- Slim air pipe that carries a suction cup down between snack bags at the end of a robot arm.
- Datum: the floor of the socket in the tool adapter. The socket is 14 mm across and 14 mm deep, with a 6 mm air hole in its floor and an M4 set screw from the side at half depth.
- Cup: 20 mm across, 26 mm long, silicone. Its neck is 8 mm long with an 8.6 mm bore, and has a 10.1 mm groove from 4 to 5 mm behind its mouth. It is pushed on by hand and changed when worn.
- The cup's lip must stand at least 150 mm beyond the adapter. Nothing there may be wider than 25 mm.
- Load: a 400 g bag, taken at three times its weight sideways, about 12 N.
- Vacuum 0.8 bar below atmosphere. Food packing hall, wiped clean. 300 a year.

Drawn 6061 tube already has the bore and the outside, so only its ends are turned.

The tube is 14 mm with a 6 mm bore. The thick wall is there for the nose: turned down to 9 mm for the cup's neck, it still has 1.5 mm left. Behind a 4 mm neck, a 10.5 mm barb snaps into the cup's groove, and a taper to 8 mm starts it into the cup.

At 175 mm long, the lance puts the cup's lip 179 mm beyond the adapter. The 12 N load gives 2.1 Nm there and about 8 MPa in the tube.

The upper end is 13.9 mm for 15 mm, so adhesive fills the socket and seals the air path while the set screw holds the lance.

CAD program (FreeCAD, mm):

```python
"""Lance. Its nose has a barb, behind which the cup's neck sits. Drawn upside down: z runs from the socket's floor toward the cup."""

import FreeCAD as App
import Part
from FreeCAD import Vector

BOND = 0.1
LEAD = 0.5  # lead-in chamfer
AIR_WAY = 6
LANCE_D, LANCE_LENGTH, LANCE_GRIP, LANCE_NOSE, LANCE_NOSE_LENGTH = 14, 175, 14, 9, 8
BARB_D, BARB_NECK = 10.5, 4


def half_section(*corners):
    """The face of a turned piece from its corners (diameter, z); a third number chamfers that corner."""
    plain = [Vector(c[0] / 2, 0, c[1]) for c in corners]
    points = []
    for k, corner in enumerate(corners):
        if len(corner) > 2:
            for n in (plain[k - 1], plain[(k + 1) % len(plain)]):
                points.append(plain[k] + (n - plain[k]).normalize() * corner[2])
        else:
            points.append(plain[k])
    return Part.Face(Part.makePolygon(points + points[:1]))


plug, nose = LANCE_D - BOND, LANCE_LENGTH - LANCE_NOSE_LENGTH
section = half_section((AIR_WAY, 0), (plug, 0, LEAD), (plug, LANCE_GRIP + 1), (LANCE_D, LANCE_GRIP + 2), (LANCE_D, nose), (LANCE_NOSE, nose), (LANCE_NOSE, nose + BARB_NECK), (BARB_D, nose + BARB_NECK),
                       (BARB_D, nose + BARB_NECK + 1), (LANCE_NOSE - 1, LANCE_LENGTH), (AIR_WAY, LANCE_LENGTH))
lance = section.revolve(Vector(0, 0, 0), Vector(0, 0, 1), 360)

result = lance
Part.show(result)
```
